Design a joint piece for places where one frame member butts squarely against the side of another. Both are 25.4 mm square aluminium profile with flush faces. A 6.5 mm slot runs down the middle of each face and takes sliding M6 nuts, sold in strips with threads 25.4 mm apart.

Take the crossing of the two centre lines as datum. The through member runs both ways from it. The butting member starts 12.7 mm away.

The worst joint holds the root of a boom. There this piece lies on the top face, while another plate works below. The boom's bending reaches this piece as a push or pull of up to 3.4 kN along the butting member. It must also keep the two members square when the boom is knocked sideways. The joint lives in seawater and is undone with a hex key. Six a year.

A flat T on the flush faces does this without machining either member. It is laser cut from 5 mm 6061-T6, tumbled and anodised.

All holes are 6.6 mm, on the nuts' 25.4 mm pitch. Four lie along the through member, at 12.7 and 38.1 mm either side of the datum. The outer pair stands 76.2 mm apart, which gives the screws a long arm against a sideways knock. Three more run out along the butting member at 25.4, 50.8 and 76.2 mm.

Both arms end as wide as the profile, 25.4 mm. From the ends of the cross arm the edges run straight to the end of the stem, so the plate overhangs the profiles in the two inner corners and braces them there. The plate measures 101.6 mm each way. At the outermost stem hole, where the loaded part of the stem is narrowest, it is 38.1 mm wide. The section there is (38.1 − 6.6) × 5 = 158 mm², so even the full 3.4 kN makes 22 MPa against a yield of about 240 MPa. Corners have a 2 mm radius.

CAD program (build123d, mm):

```python
"""Tee plate."""

from build123d import *

BAR = 25.4
CLEAR = {3: 3.4, 4: 4.5, 5: 5.5, 6: 6.6, 8: 9}
PLATE_T, PLATE_R = 5, 2
Z = Vector(0, 0, 1)


def outline(*corners):
    """A face through corners (x, y) or (x, y, radius)."""
    with BuildSketch() as shape:
        Polygon(*[c[:2] for c in corners], align=None)
        for corner in (c for c in corners if len(c) == 3):
            fillet(shape.vertices().sort_by_distance((*corner[:2], 0))[0], corner[2])
    return shape.sketch


def flat_piece(sketch, thickness):
    with BuildPart() as piece:
        extrude(sketch, amount=thickness, dir=Z)
    return piece.part


def joining_plate(corners, holes, thickness=PLATE_T):
    """Corners and holes count in profile widths."""
    with BuildSketch() as plate:
        add(outline(*[(x * BAR, y * BAR, PLATE_R) for x, y in corners]))
        with Locations(*[(x * BAR, y * BAR) for x, y in holes]):
            Circle(CLEAR[6] / 2, mode=Mode.SUBTRACT)
    return flat_piece(plate.sketch, thickness)


across = 4
stem = 3

w, top = across / 2, stem + 0.5
holes = [(k - w + 0.5, 0) for k in range(across)] + [(0, k + 1) for k in range(stem)]

result = joining_plate([(-w, -0.5), (w, -0.5), (w, 0.5), (0.5, top), (-0.5, top), (-w, 0.5)], holes)
```
